A height radar has to hang under a level tube of a drone's landing gear, looking straight down. One per aircraft, 300 a year.

Put the datum on top of the tube, midway along its level part, x along the tube. The tube is 30 mm across and level for 77 mm each way. Two M4 bolts go down through it at x ±30, with sleeves inside to stop it being crushed.

The radar is a box 108 mm in x by 78 mm in y. Its top lies 40 mm below the datum and its underside 124 mm below. It has M4 threads in both long sides, at x ±40, 50 mm below the datum. Don't cover the underside.

The radar weighs 380 g, and a hard landing triples that. Dust, rain and spray reach it.

The threads sit on two opposite sides of the radar with the tube running between them, so a saddle over the tube reaches both. It is one laser-cut blank with two bends, which needs no tool of its own at 300 a year.

I use 5052-H32, 1.5 mm thick, since it bends to a 2 mm inside radius without cracking and resists corrosion. Powder coating covers it.

The top is 124 mm long and lies on the tube under the two bolts. The sides are 78 mm apart inside, so they fit straight onto the radar. They reach 58 mm down, 8 mm past the screws, and stop well above the radar's underside. From 124 mm at the top they narrow to the radar's 108 mm. A tripled weight is about 11 N over four screws, so stiffness and handling set the thickness.

The part in CadQuery (millimetres):

```python
"""Radar bracket."""

import cadquery as cq

CLEAR = {3: 3.4, 4: 4.5, 5: 5.5, 6: 6.6, 8: 9.0}
LEG_D = 30
LEG_HUMP_Z = 173
RADAR_SIZE, RADAR_Z, RADAR_SHEET, RADAR_BOLT_X, RADAR_SCREW_X = (108, 78), (64, 148), 1.52, 30, 40

RADAR_SCREW_Z = RADAR_Z[1] - 10
RADAR_BEND, RADAR_LID_W = 2, 124
RADAR_LID_Z = LEG_HUMP_Z + LEG_D / 2
RADAR_FLANGE = RADAR_LID_Z - RADAR_SCREW_Z + 8

half, t, r = RADAR_SIZE[1] / 2, RADAR_SHEET, RADAR_BEND
w = RADAR_SIZE[0] / 2

inside = (
    cq.Workplane("XY", origin=(0, 0, -RADAR_FLANGE))
    .box(RADAR_LID_W, 2 * half, RADAR_FLANGE, centered=(True, True, False))
    .edges("|X and >Z").fillet(r)
)
outline = (
    cq.Workplane("XZ")
    .polyline([
        (RADAR_LID_W / 2, 5), (-RADAR_LID_W / 2, 5), (-RADAR_LID_W / 2, -10), (-w, -22),
        (-w, -RADAR_FLANGE), (w, -RADAR_FLANGE), (w, -22), (RADAR_LID_W / 2, -10),
    ])
    .close()
    .extrude(half + 5, both=True)
    .edges("|Y and <Z").fillet(4)
)
screw_holes = (
    cq.Workplane("XZ")
    .pushPoints([(s * RADAR_SCREW_X, RADAR_SCREW_Z - RADAR_LID_Z) for s in (-1, 1)])
    .circle(CLEAR[4] / 2)
    .extrude(half + 5, both=True)
)

result = (
    cq.Workplane("XY", origin=(0, 0, -RADAR_FLANGE))
    .box(RADAR_LID_W, 2 * (half + t), RADAR_FLANGE + t, centered=(True, True, False))
    .edges("|X and >Z").fillet(r + t)
    .cut(inside)
    .intersect(outline)
    .faces(">Z").workplane(origin=(0, 0, 0))
    .pushPoints([(s * RADAR_BOLT_X, 0) for s in (-1, 1)])
    .hole(CLEAR[4])
    .cut(screw_holes)
)
```
